One side wall of the robot's control box has an opening that needs a closing panel with air outlet and emergency stop. Seen from outside, from the opening's lower left corner, its corners are (0, 0), (239, 0), (239, 113), (94, 135) and (0, 137) mm, the upper outer ones rounded by 4 mm. The wall leans inward by 3° and is 3 mm thick. It ends at height 0, so the opening is open at the bottom.

Brackets behind the wall have M3 threads at (16, 14) and (193, 14). There are none higher up. The box floor is 5 mm thick, with its underside at height 0 and its edge 5 mm inside the outer skin.

A fan with a 57 mm passage blows out at (42, 103), its face 15 mm behind the outer skin. The stop button goes at (115, 34): 16 mm body, 30 mm head, 25 mm high. It must be easy to hit but stand out less than 15 mm. Allow for a push of 150 N. Sixty a year.

Fine slots, a deep recess and ribs in one piece, 60 times a year, point to nylon powder printing. It needs no mould and no draft. The panel is PA12, 3 mm thick, painted, with 0.6 mm of gap at the sides and the top. Its lower edge is flush with the wall's.

With screws only near the bottom, a push on the button would tip the panel inward. Two gussets beside the button therefore stand on the box floor, 38 mm deep, with a heel that meets the floor's edge. A rim 11 mm deep stiffens the outline.

The button sits in a 48 mm square recess, 14 mm deep, so its head stands out 11 mm and fingers still get round it. The panel is painted white, but an emergency stop needs a yellow ground behind its red head. The recess is therefore masked off and painted yellow, floor and walls, which shows 9 mm of yellow beside the head.

Forty slots of 2.6 mm run along the top. If all ended at height 91, they would open about 3400 mm², more than the fan's 2550 mm². But only about ten of them lie right in front of the fan, so part of its air must spread sideways first. The gusset 88 mm from the left bars most of that way, as it is 18 mm deep at the fan's height and the fan's face lies only 15 mm behind the skin. That would leave the fan 14 slots with about 1450 mm², too few. These 14 therefore reach 31 mm lower, down to height 60, and open about 2580 mm².

The part in build123d (millimetres):

```python
"""Vent panel. A rim stiffens it; beside the stop button two gussets stand on the box's floor, with a heel against its edge.

It is drawn in its place on the robot: the opening's lower left corner lies at x = -134, z = 232. Seen from outside, x runs to the right and z up; the outside faces -y.
"""

import functools
import math
from dataclasses import dataclass
from build123d import *

UP = (Align.CENTER, Align.CENTER, Align.MIN)
DOWN = (Align.CENTER, Align.CENTER, Align.MAX)
PITCH = {2.5: 0.45, 3: 0.5, 4: 0.7, 5: 0.8, 6: 1, 8: 1.25, 12: 1}  # of threads; M12 is a fine one
CLEAR = {2.5: 2.9, 3: 3.4, 4: 4.5, 5: 5.5, 6: 6.6, 8: 9}
SINK = 2.24  # head of a countersunk screw, in diameters
SKIRT_L = 436
SKIRT_W = 390
SHELL = 3
BOX_Z, BOX_LEVELS = 232, [(232, -218, 238, 196, 70), (400, -190, 229, 187, 56)]  # z, rear, front, half width, corner
SEAM = 0.6
PANEL = [(-134, 232), (105, 232), (105, 345), (-40, 367), (-134, 369)]
VENT_X, VENT_COUNT, VENT_W, VENT_LOW, VENT_MARGIN = (-122, 97), 40, 2.6, (292, 323), 5  # the slots before the first gusset serve the fan and reach lower
PANEL_RIM, PANEL_GUSSET, PANEL_GUSSET_BARS = (2.5, 11), (2.6, 38), (13, 23)  # thickness and depth; the vent bars that the gussets stand behind
STOP_X, STOP_Z, STOP_RECESS, STOP_DEPTH, STOP_RUN_OUT, STOP_HOLE = -19, 266, 48, 14, 1, 16.2
BOX_SCREW_X = (-118, 59)
BOX_SCREW_Z = 246
FLOOR_T, FLOOR_INSET = 5, 5
FLIP = Rot(180, 0, 0)


def chamfered(outline):
    """An outline of (r, z) or (r, z, chamfer) as plain corners."""
    out = []
    for k, (r, z, *size) in enumerate(outline):
        for other in (outline[k - 1], outline[(k + 1) % len(outline)]) if size else ():
            run = math.hypot(other[0] - r, other[1] - z)
            out.append((r + (other[0] - r) * size[0] / run, z + (other[1] - z) * size[0] / run))
        out += [] if size else [(r, z)]
    return out


def half_section(outline):
    with BuildSketch(Plane.XZ) as sketch:
        with BuildLine():
            Polyline(*chamfered(outline), close=True)
        make_face()
    return sketch.sketch


@dataclass(frozen=True)
class Holes:
    """Like holes; each place lies on the face with z pointing out. A blind thread has three more pitches of pilot hole."""

    places: list
    d: float
    depth: float
    tapped: bool = False
    blind: bool = False
    sink: float = 0.0
    reamed: bool = False

    pilot = property(lambda h: round(h.d - PITCH[h.d] + 0.01, 1))
    pilot_depth = property(lambda h: h.depth + 3 * PITCH[h.d] * h.blind)


def clearance(places, thread, depth, sunk=False):
    return Holes(places, CLEAR[thread], depth, sink=round(SINK * thread + 0.1, 1) * sunk)


def drill(*sets):
    """Cuts sets of holes from the part that is being built."""
    for holes in sets:
        r, mouth = holes.d / 2, max(holes.sink, holes.d) / 2
        outline = [(0, 0.5), *([(mouth + 0.5, 0.5), (r, r - mouth)] if holes.sink else [(r, 0.5)]), (r, -holes.depth)]
        if holes.tapped and holes.blind:
            outline += [(holes.pilot / 2, -holes.depth), (holes.pilot / 2, -holes.pilot_depth), (0, -holes.pilot_depth - 0.3 * holes.pilot)]
        else:
            outline += [(0, -holes.depth - 0.3 * holes.d * holes.blind)]
        cutter = turned(tuple(outline))
        add([place * Rot(0, 0, 90) * cutter for place in holes.places], mode=Mode.SUBTRACT)


@functools.cache
def turned(outline):
    with BuildPart() as part:
        revolve(half_section(outline), Axis.Z)
    return part.part


def beyond(place, size=1200):
    """All that lies on the +z side of a plane."""
    return place * Solid.make_box(size, size, size / 2, Plane((-size / 2, -size / 2, 0)))


BOX_LEAN = [math.degrees(math.atan(abs(BOX_LEVELS[1][k] - BOX_LEVELS[0][k]) / (BOX_LEVELS[1][0] - BOX_Z))) for k in (1, 2, 3)]  # rear, front, sides


def box_level(z):
    share = (z - BOX_Z) / (BOX_LEVELS[1][0] - BOX_Z)
    return [a + (b - a) * share for a, b in zip(*BOX_LEVELS)][1:]


def box_side(x, z, side, depth=0.0):
    """A place on a side wall, with z pointing out and x upward."""
    return Pos(x, side * box_level(z)[2], z) * Rot(0, 0, 90 * side) * Rot(0, 90 - BOX_LEAN[2], 0) * Rot(0, 0, 180) * Pos(0, 0, -depth)


PANEL_CUT = Pos(0, -BOX_LEVELS[0][3] - 1, BOX_Z) * Rot(BOX_LEAN[2], 0, 0) * Pos(0, 0, -BOX_Z)  # square to the opposite wall


def panel_outline(grow=0.0):
    with BuildSketch(Plane.XZ) as sketch:
        Polygon(*((x, z - 20 * (z == BOX_Z)) for x, z in PANEL), align=None)
        fillet(sketch.vertices().group_by(Axis.X)[0].sort_by(Axis.Y)[-1:] + sketch.vertices().group_by(Axis.X)[-1].sort_by(Axis.Y)[-1:], 4)
        if grow:
            offset(amount=grow)
    return sketch.sketch


PANEL_SCREWS = [box_side(x, BOX_SCREW_Z, -1) for x in BOX_SCREW_X]


def panel_top(x):
    (x0, z0), (x1, z1) = next((b, a) for a, b in zip(PANEL[2:], PANEL[3:]) if b[0] <= x <= a[0])
    return z0 + (z1 - z0) * (x - x0) / (x1 - x0)


def vent_x(k):
    return VENT_X[0] + k * (VENT_X[1] - VENT_X[0]) / (VENT_COUNT - 1)


floor, wall = BOX_Z + FLOOR_T + 0.2, lambda z, depth: (depth - box_level(z)[2], z)
with BuildPart() as panel:
    extrude(PANEL_CUT * panel_outline(-SEAM), -30)
    for place in (box_side(0, BOX_Z, -1), box_side(0, BOX_Z, -1, PANEL_RIM[1]) * FLIP, Pos(0, 0, BOX_Z) * FLIP):
        add(beyond(place), mode=Mode.SUBTRACT)
    with BuildPart(mode=Mode.SUBTRACT):
        extrude(PANEL_CUT * panel_outline(-SEAM - PANEL_RIM[0]), -30)
        with Locations((0, 0, floor)):
            Box(SKIRT_L, 2 * SKIRT_W, 2 * FLOOR_T, align=DOWN)
        add(beyond(box_side(0, BOX_Z, -1, SHELL)), mode=Mode.SUBTRACT)
    for x in (vent_x(k + 0.5) for k in PANEL_GUSSET_BARS):
        top, heel = panel_top(x) - VENT_MARGIN / 2, wall(BOX_Z, FLOOR_INSET - 0.3)[0]
        with BuildSketch(Plane.YZ.offset(x)):
            Polygon(wall(BOX_Z, 1), (heel, BOX_Z), (heel, floor), wall(floor, PANEL_GUSSET[1]), wall(STOP_Z, PANEL_GUSSET[1]), wall(top, PANEL_RIM[1] - 1), wall(top, 1), align=None)
        extrude(amount=PANEL_GUSSET[0] / 2, both=True)
    with BuildSketch(Plane.XZ.offset(SKIRT_W / 2 - 16)):
        for k in range(VENT_COUNT):
            x, low = vent_x(k), VENT_LOW[k > PANEL_GUSSET_BARS[0]]
            with Locations((x, low)):
                Rectangle(VENT_W, panel_top(x) - VENT_MARGIN - low, align=(Align.CENTER, Align.MIN))
    extrude(amount=30, mode=Mode.SUBTRACT)
    with BuildSketch(Plane(box_side(STOP_X, STOP_Z, -1, 1))):  # the stop button's recess, painted yellow inside
        RectangleRounded(STOP_RECESS + 4, STOP_RECESS + 4, 5)
    extrude(amount=-STOP_DEPTH - 1)
    with BuildSketch(Plane(box_side(STOP_X, STOP_Z, -1, -1))):
        RectangleRounded(STOP_RECESS, STOP_RECESS, 3)
    extrude(amount=-STOP_DEPTH - 1, mode=Mode.SUBTRACT)
    with Locations(box_side(STOP_X, BOX_Z, -1, STOP_RUN_OUT)):  # it runs out to the lower edge
        Box(STOP_RECESS, STOP_RECESS, SHELL, align=UP, mode=Mode.SUBTRACT)
    drill(Holes([box_side(STOP_X, STOP_Z, -1, STOP_DEPTH)], STOP_HOLE, 3), clearance(PANEL_SCREWS, 3, SHELL + 1))

result = panel.part
```
